Axial play in a screw drive is taken out by pressing a loose collar against the inner rings of its bearings. Please design what presses the collar and stays put.

The shaft has an M12 x 1 thread, 14 mm long. The collar is 17 mm outside and 12.1 mm inside. Its end face lies 3.5 mm inside a 23 mm hole in the bearing housing, which doesn't turn. On the other side a coupling begins 14.5 mm from the collar's face. The thread reaches 12.5 mm out from that face.

The fitter sets the clamping force by feel with an ordinary spanner from above, then secures it. The setting must survive reversals at 3,000 rpm and come undone for service without harm to the shaft's thread. An uneven press would bend the shaft. Peak pull is 2.2 kN in service and about 4.7 kN in a crash. Yearly need: 600.

A spanner needs a hexagon, but one of 22 mm, which gives the set screws 5 mm of wall, won't enter the 23 mm hole. So the nut has two parts: a 22 mm hexagon, 8 mm thick, and a round nose 17 mm across and 4 mm long. The nose reaches the collar and leaves 0.5 mm between hexagon and housing. At 12 mm overall it stays 2.5 mm clear of the coupling and uses most of the thread.

It is turned from C45 hexagon bar and blackened. Thread and pressing face are cut in one chucking. That keeps the face square to the thread, so the collar is pressed evenly.

To hold the setting, two M4 holes run in through flats 120° apart, for set screws with brass tips. The tips grip the thread without marking it, and the nut can be reset. The hexagon's corners are turned to 24.5 mm and chamfered.

The model, in CadQuery:

```python
"""Lock nut. z = 0 is the face toward the coupling; the nose meets the collar at z = 12."""

import math
import cadquery as cq

LEAD_IN, EDGE_BREAK = 0.5, 0.3
JOURNAL_D = 12
FIXED_RING_D = 17
LOCK_NUT_AF, LOCK_NUT_D, LOCK_NUT_T, LOCK_NUT_NOSE, SET_SCREW = 22, 24.5, 8, 4, (4, 5)
SET_SCREW_ANGLES = (30, 150)


def set_screw_ways():
    return [
        cq.Vector(math.cos(math.radians(angle)), -math.sin(math.radians(angle)), 0)
        for angle in SET_SCREW_ANGLES
    ]


length = LOCK_NUT_T + LOCK_NUT_NOSE
hexagon = (
    cq.Workplane("XY")
    .polygon(6, LOCK_NUT_AF / math.cos(math.radians(30)))
    .extrude(LOCK_NUT_T)
)
nose = cq.Workplane("XY").circle(FIXED_RING_D / 2).extrude(length)

nut = (
    cq.Workplane("XY")
    .circle(LOCK_NUT_D / 2)
    .extrude(LOCK_NUT_T)
    .edges("%CIRCLE")
    .chamfer(LEAD_IN)
    .intersect(hexagon)
    .union(nose)
    .faces(">Z")
    .workplane(origin=(0, 0, length))
    .hole(JOURNAL_D)  # M12 x 1
    .faces(">Z")
    .edges(cq.selectors.RadiusNthSelector(0))
    .chamfer(EDGE_BREAK)
)

for way in set_screw_ways():
    screw_hole = (
        cq.Workplane(cq.Plane(origin=(0, 0, LOCK_NUT_T / 2), xDir=(0, 0, 1), normal=way))
        .circle(SET_SCREW[0] / 2)
        .extrude(LOCK_NUT_AF / 2)
    )
    nut = nut.cut(screw_hole)

result = nut
```
